An upright cable trough, 852 mm long, needs a lid that a fitter can remove by hand.

Heights are from the trough's back, widths from its middle plane.

- The lid grips two rows of springy steel fingers, 16.7 mm wide with 11 mm gaps, one finger centred at mid-length.
- Each finger's outer face leans inward at 35° from height 54.5 mm to a rounded groove 44.8 mm out at height 62.2 mm, then flares outward to a tip 46.0 mm out at height 65.5 mm. Free tips stand 0.55 mm further out. A row's stiffness is about 59 N/mm.
- Overlap the tips by about 1 mm a side, and find them when set on 2 mm off centre.
- Open with at most 30 N; resist 15 N of sliding.
- Leave the gaps open below height 50 mm.
- Stay within 110 mm width and 80 mm height.
- Take an M5 bonding lead.
- Weigh at most 1.0 kg.

Yearly need: 4,000.

Since the fingers do the springing, the lid can be a plain folded sheet: 1 mm DC01 steel, punched, bent six times and powder coated, at about 0.9 kg.

Each skirt slopes out at 45°, folds back in at 45° and ends in a lip. The inward fold is the catch. It comes to 44.95 mm from the middle, 1.0 mm inside the finger tips. The 8 mm lip flares at 35°, so it lies flat on the finger's lower flank when closed. Its edge is 49.2 mm out, 2.6 mm beyond the free tips, which covers a lid set on 2 mm off centre. It ends at height 55.7 mm, clear of the outlets.

Friction changes with the fingers' pressure, so four pips, 0.8 mm high, sit in the gaps beside the middle fingers with 0.5 mm of play. The opening and sliding forces need a test.

A 5.5 mm hole near each end hangs the lid for coating; one also takes the bonding lead. Powder insulates, so a 12 mm pad round that hole is masked on the inside, and the lead's lug sits there on bare steel.

Both holes go right through the 1 mm sheet, so a hook or an M5 screw can pass.

The model, in CadQuery:

```python
"""Cover. Origin: the middle of the outer face."""

from math import cos, radians, sin, sqrt, tan
import cadquery as cq

LENGTH = 852
WIDTH = 100
SHEET, BEND_R = 1, 1
SHOULDER, CATCH = 5, 5
LIP, LEAD = 8, 35  # length, and degrees off the wall: it gathers the fingers even when set on 2 mm off centre
PIP_D, PIP_H, PIP_EDGE, PIP_PLAY = 1.5, 0.8, 2.5, 0.5  # detents in the lips, astride the middle fingers
COVER_HOLE_D, COVER_HOLE_END = 5.5, 42  # one at each end
SLOT_PITCH = 27.7
SLOT_W = 11


def on_lip(along, inward=0):
    """The cover's (y, z) so far down the lip from the catch's corner, and so far inside the lip's middle line."""
    s, c = sin(radians(LEAD)), cos(radians(LEAD))
    return CATCH_Y + along * s - inward * c, -CATCH_DROP - along * c - inward * s


RIDGE_Y = WIDTH / 2
CATCH_Y, CATCH_DROP = RIDGE_Y - CATCH, SHEET / 2 + SHOULDER + CATCH
SIDES = (-1, 1)
COVER_HOLES = [(s * (LENGTH / 2 - COVER_HOLE_END), 0) for s in SIDES]
PIP_XS = [s * ((SLOT_PITCH - SLOT_W + PIP_D) / 2 + PIP_H + PIP_PLAY) for s in SIDES]


def face_line(inward):
    """The sharp corners (y, z) of half the section, so far inside its middle line: shoulder, ridge, catch, lip end."""
    return [
        (RIDGE_Y - SHOULDER - inward * tan(radians(22.5)), -SHEET / 2 - inward),
        (RIDGE_Y - inward * sqrt(2), -SHEET / 2 - SHOULDER),
        on_lip(-inward * tan(radians((45 + LEAD) / 2)), inward),
        on_lip(LIP, inward),
    ]


outer, inner = face_line(-SHEET / 2), face_line(SHEET / 2)
half = outer + inner[::-1]
section = half + [(-y, z) for y, z in reversed(half)]

cover = cq.Workplane("YZ").polyline(section).close().extrude(LENGTH / 2, both=True)

# the catch bends the other way from the shoulder and the ridge
for radius, corners in (
    (BEND_R + SHEET, (outer[0], outer[1], inner[2])),
    (BEND_R, (inner[0], inner[1], outer[2])),
):
    for y, z in corners:
        for s in SIDES:
            cover = cover.edges(cq.selectors.NearestToPointSelector((0, s * y, z))).fillet(radius)

cover = (
    cover.faces(">Z")
    .workplane(origin=(0, 0, 0))
    .pushPoints(COVER_HOLES)
    .hole(COVER_HOLE_D)  # right through
)


def pip(x, side, face):
    """A cone pointing into the cover, its base so far inside the lip's middle line."""
    y, z = on_lip(LIP - PIP_EDGE, face)
    return cq.Solid.makeCone(
        PIP_D / 2 + PIP_H,
        PIP_D / 2,
        PIP_H,
        cq.Vector(x, side * y, z),
        cq.Vector(0, -side * cos(radians(LEAD)), -sin(radians(LEAD))),
    )


# pips inside, their dimples outside
for x in PIP_XS:
    for s in SIDES:
        cover = cover.union(cq.Workplane(obj=pip(x, s, SHEET / 2)))
        cover = cover.cut(cq.Workplane(obj=pip(x, s, -SHEET / 2)))

result = cover
```
